- Datum: centre of a camera's oval barrel; z forward along the lens, y up.
- Job: bright trim round the lens and the lamp, which should tie the two together and carry on over the top of the barrel.
- The barrel is 31.5 mm high and 24 deep, with end radii of 10.5, and runs straight along x to ±23. It splits at z 0, and the trim must stay off that joint.
- The shell will be recessed to the trim's outline, 0.5 mm deep, with 0.1 mm round the edge. It has 2.55 mm holes at (±11, 0).
- Lens: 12 mm across, turning. Lamp: 3 mm, at (13.5, -8). A microphone opening at (20.2, 7) stays clear.
- A focus ring 16.6 mm across has its back at z 13.3 and can screw 0.75 mm inward.
- Fingers touch it often. Make 6,000 a year.

The trim has to follow a curved barrel, so I give it the barrel's own surface: a 1 mm skin, half sunk in the shell and half proud. Its front is then at z 12.5, and the focus ring's back comes in to 13.3 - 0.75 = 12.55. That gap of 0.05 mm would be too small: about 0.03 mm of chrome on each face and 0.05 mm of glue would bring the front to 12.61, and the ring would scrape it. So the front is cut flat at z 12.3 within a 17.2 mm circle round the lens. That leaves the skin 0.8 mm thick at its thinnest, and the ring 0.14 mm clear.

Three shapes make the outline. An ellipse of 32 x 28.4 mm frames the lens, a 22 mm band carries it over the top, and a 7.2 mm disc takes in the lamp. The edge stops at z 1.5, short of the shells' joint, and the microphone's opening lies outside it.

Moulded ABS takes a chrome coat and holds this curve without forming tools for sheet. The lens hole is 12.6 mm, so the turning lens doesn't rub, and the lamp's is 3.3. Two 2.4 mm pegs, 2.9 mm long, place the trim in its recess while the glue sets. Solid pegs would be over twice as thick as the skin and leave sink marks in front, which chrome shows up. So each peg has a 1.4 mm hole from its tip to the skin's back, which leaves it a 0.5 mm wall.

The model, in build123d:

```python
"""Bezel."""

import math
from build123d import *

PIN_DRAFT = 0.5
BARREL_H = 31.5
BARREL_D = 24
BARREL_END_R = 10.5
BARREL_RISE = BARREL_H / 2 - BARREL_END_R
FLANK_R = ((BARREL_D / 2) ** 2 + BARREL_RISE ** 2 - BARREL_END_R ** 2) / (BARREL_D - 2 * BARREL_END_R)
BEZEL_A, BEZEL_B, BEZEL_BAND, BEZEL_SINK, BEZEL_T = 16, 14.2, 11, 0.5, 1
BEZEL_PEGS, BEZEL_PEG_Z, TRIM_PEG_D, PEG_CORE_D = [(-11, 0), (11, 0)], 8.6, 2.4, 1.4
LAMP_AT = (13.5, -8)
LENS_D = 12
FOCUS_D, BEZEL_FLAT_Z = 16.6, 12.3
CUT = Mode.SUBTRACT


def boss(spots, d, z0, z1, draft=PIN_DRAFT, mode=Mode.ADD, plane=Plane.XY):
    """Round bosses or holes, d across at z0 and narrowing toward z1."""
    with BuildSketch(plane.offset(z0)) as sketch:
        with Locations(*spots):
            Circle(d / 2)
    extrude(sketch.sketch, amount=z1 - z0, dir=plane.z_dir, taper=draft, mode=mode)


def polar(r, degrees):
    return r * math.cos(math.radians(degrees)), r * math.sin(math.radians(degrees))


def across(x, side=1):
    """The plane of (y, z) at x, on the left (1) or the right (-1)."""
    return Plane.YZ.offset(side * x)


def oval(inset, x):
    """The barrel's section of four arcs, at x."""
    half_d = BARREL_D / 2
    meet = math.degrees(math.atan2(FLANK_R - half_d, BARREL_RISE))
    y, z = polar(BARREL_END_R - inset, meet)
    y += BARREL_RISE
    with BuildSketch(across(x)) as sketch:
        with BuildLine():
            for k in (1, -1):
                ThreePointArc((k * y, -k * z), (k * (BARREL_H / 2 - inset), 0), (k * y, k * z))
                ThreePointArc((k * y, k * z), (0, k * (half_d - inset)), (-k * y, k * z))
        make_face()
    return sketch.sketch


def barrel(inset, half_length, mode=Mode.ADD):
    extrude(oval(inset, 0), amount=half_length, both=True, mode=mode)


def bezel_blank(play, inner, outer):
    """The bezel's outline, between two insets of the barrel."""
    with BuildPart() as blank:
        with BuildSketch(Plane.XY.offset(1.5 - play)):
            Ellipse(BEZEL_A + play, BEZEL_B + play)
            with Locations((0, 12)):
                Rectangle(2 * (BEZEL_BAND + play), 12)
            with Locations(LAMP_AT):
                Circle(3.6 + play)
        extrude(amount=14)
        barrel(outer, 30, Mode.INTERSECT)
        barrel(inner, 30, CUT)
    return blank.part


blank = bezel_blank(0, BEZEL_SINK, BEZEL_SINK - BEZEL_T)
with BuildPart() as bezel:
    add(blank)
    boss(BEZEL_PEGS, TRIM_PEG_D, BEZEL_PEG_Z, BARREL_D / 2, 0)
    boss(BEZEL_PEGS, PEG_CORE_D, BEZEL_PEG_Z, BARREL_D / 2 - BEZEL_SINK, mode=CUT)   # hollow, so that no sink marks show in the chrome
    boss([(0, 0)], FOCUS_D + 0.6, BARREL_D / 2 + 1, BEZEL_FLAT_Z, mode=CUT)   # room for the focus ring when it is fully in
    boss([(0, 0)], LENS_D + 0.6, 0, BARREL_D, 0, CUT)
    boss([LAMP_AT], 3.3, 0, BARREL_D, 0, CUT)

result = bezel.part
```
